Air is drawn up through the middle of a turning disc into a fixed plastic plate above it, in a robot that clings to windows, and the gap between the two must be closed against 5,600 Pa with little drag. Measured from the bottom of a groove in the disc, which spans radii 16.4 to 19.4 mm and is 2.5 mm deep, the plate's smooth underside is 5 mm up and free out to a radius of 24 mm. The disc turns at 28 rpm both ways, in splashed water, low pressure is on the inside, and 200,000 seals are needed a year.

A thin lip can follow the plate with almost no force, so I press a lip ring in silicone, which stays supple when cold and wet.

The foot fills the groove. Its inner radius is 15.9 mm when free, 0.5 mm less than the groove's wall, so it is stretched on and grips without adhesive. Its free outer radius is 0.3 mm less than the groove's, but the stretch takes up more than that: the foot is 3.2 mm wide when free and still about 3.15 mm when stretched, so the 3 mm groove squeezes it by about 0.15 mm. Soft silicone takes that, and it adds to the grip.

From the foot the lip leans outward to a radius of 22.5 mm and is about 0.9 mm thick. The lean matters: the room's air pushes on the outer, lower side of the lip and lifts it against the plate, so more suction seals harder. Free, the lip stands 5.6 mm above the groove's bottom, which gives 0.6 mm of preload to close the gap before the suction builds up. The mould parts at the lip's outer edge, so no flash lies on the face that seals.

The part in CadQuery (millimetres):

```python
"""Disc seal, at its height over the window's glass: the groove's bottom is at z = 11."""

import cadquery as cq

FLOOR_Z = 16  # underside of the fixed plate
DISC_PLATE = (9, 11)
SEAL_R, SEAL_STRETCH, SEAL_GROOVE_Z, SEAL_LIP = (16.4, 19.4), 0.5, 13.5, (22.5, 0.6)  # lip: radius, preload

DISC_TOP = DISC_PLATE[1]

inner, outer, lip = *SEAL_R, FLOOR_Z + SEAL_LIP[1]

# A profile of (radius, height) corners, revolved about Z.
seal = (
    cq.Workplane("XZ")
    .polyline([
        (inner - SEAL_STRETCH, DISC_TOP),
        (outer - 0.3, DISC_TOP),
        (outer - 0.3, SEAL_GROOVE_Z + 0.2),
        (SEAL_LIP[0], lip - 0.6),
        (SEAL_LIP[0], lip),
        (SEAL_LIP[0] - 0.6, lip),
        (inner + 1, SEAL_GROOVE_Z + 0.2),
        (inner - SEAL_STRETCH, SEAL_GROOVE_Z + 0.2),
    ])
    .close()
    .revolve(360, (0, 0, 0), (0, 1, 0))
)

result = seal
```
